In a floor sweeper, the front of a sliding dirt bin rests on a shelf whose top lies 46 mm above the floor. Measured rearward from the drive axle, the shelf meets a bulkhead at −8 mm; at its sides it meets two frame plates with inner faces 219 mm from the centre, each 6 mm thick, whose lower edges lie 40 mm above the floor and have a notch at 75 mm, 30.25 mm long and 6.13 mm deep. Two upright rails, 6 mm thick and 138 to 144 mm from the centre, stand on it and carry rollers at 305 mm, with 232 N each when the full bin stands drawn out by 180 mm: its middle then lies at about 360 mm, and two rollers at 232 mm hold its top down. The full bin weighs 27 kg. 1,500 shelves are needed a year, for dry, dusty halls.

The shelf carries the bin's front and steadies two long rails. A flat laser-cut plate of 6 mm S235 does both, and is welded to bulkhead and side plates. One tab at each end, 30 mm long, fits the side plate's notch. The notch is open below, so it sets the height only while the tab is clamped up against its top edge for welding; from then on the welds carry the load. It stands out 5.5 mm, so it stays below the 6 mm plate's outer face and leaves room for the weld.

At its sides the shelf ends 102 mm behind the axle, but two tongues run on to 140 mm under the rails. They shorten each rail's overhang to its roller from 203 to 165 mm, and its bending moment from 47 to 38 N m. Between the tongues the edge is cut back to 60 mm, since no rail stands there. The inner corners of the cut have 10 mm radii. Powder coating follows after welding.

CAD program (FreeCAD, mm):

```python
"""Bin shelf. y runs rearward from the drive axle; z = 0 is the shelf's underside, 40 above the floor."""

import FreeCAD as App
import Part
from FreeCAD import Vector

SIDES = (1, -1)


def mirrored(half):
    """A whole outline from its half at +x, listed from front to rear or from bottom to top."""
    return [*half, *[(-x, y) for x, y in reversed(half) if x]]


FRAME_T = 6
PLATE_T = 4
FRAME_X = 219
BULKHEAD_Y = -12
TAB_L = 30
TAB_H = FRAME_T - 0.5
TAB_Y = 75
CORNER_R = 10

points = [Vector(x, y, 0) for x, y in mirrored([(FRAME_X, BULKHEAD_Y + PLATE_T), (FRAME_X, 102), (176, 102), (160, 140), (110, 140), (90, 60)])]
shelf = Part.Face(Part.makePolygon(points + points[:1])).extrude(Vector(0, 0, FRAME_T))

# Round the upright edges, except those at the frame
corners = [e for e in shelf.Edges if e.BoundBox.ZLength > FRAME_T / 2 and abs(e.CenterOfMass.x) < FRAME_X - 1]
shelf = shelf.makeFillet(CORNER_R, corners)

# Each tab reaches 1 into the shelf
tabs = []
for s in SIDES:
    x = FRAME_X - 1 if s > 0 else -FRAME_X - TAB_H
    tabs.append(Part.makeBox(TAB_H + 1, TAB_L, FRAME_T, Vector(x, TAB_Y - TAB_L / 2, 0)))

result = shelf.multiFuse(tabs).removeSplitter()
Part.show(result)
```
